We need the driven link of a light pick-and-place robot, 4 a year. It swings from a shoulder hub and carries a crossbar at the elbow, 166 mm away.

With the origin on the shoulder axis and x toward the elbow, the hub is an aluminium core inside a 55 mm drum. It has a 7.46 mm pilot, 5.5 long, four M4 screws on a 39 mm circle at 0, 90, 180 and 270°, and a 4 mm dowel at 225° (anticlockwise, seen from the hub) on the same circle that stands out 6 mm. The screws reach 10 mm beyond the hub's face. With the arm already on the hub, an M4 centre screw goes in from the arm's outer side and holds both on the motor's shaft; its head, 7 mm across and 4 high, sits on the pilot's end. The base is 1 mm from the arm on the hub's side.

The crossbar is 12.96 mm in diameter, lies parallel to the shoulder axis and has an M3 thread right across its middle, in line with the arm's edges. It must neither slide nor turn.

If the motor stalls, the elbow sees 60 N square to the arm in the plane of swing, and 20 N sideways. Every gram here has to be accelerated. Indoor use.

The arm has to be light, keep its two pivots parallel and survive a stall. I mill it from 10 mm PVC sheet, which gives the hub's screws their full 10 mm of thread. Both pivot bores come from one set-up.

The outline tapers from a 28 mm radius at the hub, just over the drum's, to 12.5 at the elbow, as the bending moment does. Four windows of 38, 32, 25 and 18 mm take out about 38 g.

The largest window is the most stressed section, with 4.7 mm left on each side. There 60 N at 120 mm gives 4 MPa, and 20 N sideways gives 20 x 120 / 156 = 15 MPa. Together that is under half of what PVC bears.

The elbow's bore is 13, with 6 mm of wall. A 3.4 mm hole runs through both edges, so two M3 screws enter the crossbar and lock it against sliding and turning. The dowel's hole is blind, 6.5 deep.

CAD program (CadQuery, mm):

```python
"""Upper arm. x from the shoulder to the elbow, z from the outer face to the hub."""

import math
import cadquery as cq

ARM_LENGTH = 166  # shoulder to elbow
CLEAR = {2.5: 2.9, 3: 3.4, 4: 4.5, 5: 5.5}
EDGE = 0.3  # lead-in and edge break
PILOT_D = 7.5
DOWEL_D, DOWEL_L, DOWEL_ROOM, DOWEL_ANGLE = 4, 12, 0.5, 225  # half in each piece; one keys the arm to the hub's core
HUB_SCREWS = 4
HUB_PCD = 39
ARM_T, ARM_ROOT_R, ARM_TIP_R, ARM_TIP_FLAT = 10, 28, 12.5, 4
ARM_WINDOWS = ((46, 38), (86, 32), (121, 25), (147, 18))  # distance from the shoulder, diameter
BAR_D = 13


def sin(degrees):
    return math.sin(math.radians(degrees))


def cos(degrees):
    return math.cos(math.radians(degrees))


DOWEL_AT = (HUB_PCD / 2 * cos(DOWEL_ANGLE), HUB_PCD / 2 * sin(DOWEL_ANGLE))


def arm_outline():
    corner = ARM_LENGTH - ARM_TIP_FLAT
    touch = math.degrees(math.atan2(ARM_TIP_R, corner) + math.acos(ARM_ROOT_R / math.hypot(corner, ARM_TIP_R)))
    x, y = ARM_ROOT_R * cos(touch), ARM_ROOT_R * sin(touch)
    return (
        cq.Workplane("XY")
        .moveTo(x, -y)
        .lineTo(corner, -ARM_TIP_R)
        .lineTo(ARM_LENGTH, -ARM_TIP_R)
        .threePointArc((ARM_LENGTH + ARM_TIP_R, 0), (ARM_LENGTH, ARM_TIP_R))
        .lineTo(corner, ARM_TIP_R)
        .lineTo(x, y)
        .threePointArc((-ARM_ROOT_R, 0), (x, -y))
        .close()
    )


arm = arm_outline().extrude(ARM_T).faces(">Z").workplane(origin=(0, 0, ARM_T))
for x, d in ARM_WINDOWS:
    arm = arm.pushPoints([(x, 0)]).hole(d)

arm = (
    arm.pushPoints([(0, 0)])
    .hole(PILOT_D)
    .pushPoints([(ARM_LENGTH, 0)])
    .hole(BAR_D)
    .pushPoints([DOWEL_AT])
    .hole(DOWEL_D, DOWEL_L / 2 + DOWEL_ROOM)
)
arm = (
    arm.faces(">Z")
    .edges("%CIRCLE")
    .filter(lambda e: round(2 * e.radius(), 4) in (PILOT_D, BAR_D, DOWEL_D))
    .chamfer(EDGE)
)
arm = arm.polarArray(HUB_PCD / 2, 0, 360, HUB_SCREWS).hole(4)

cross_hole = (
    cq.Workplane("XZ", origin=(ARM_LENGTH, 0, ARM_T / 2))
    .circle(CLEAR[3] / 2)
    .extrude(ARM_ROOT_R, both=True)
)

result = arm.cut(cross_hole)
```
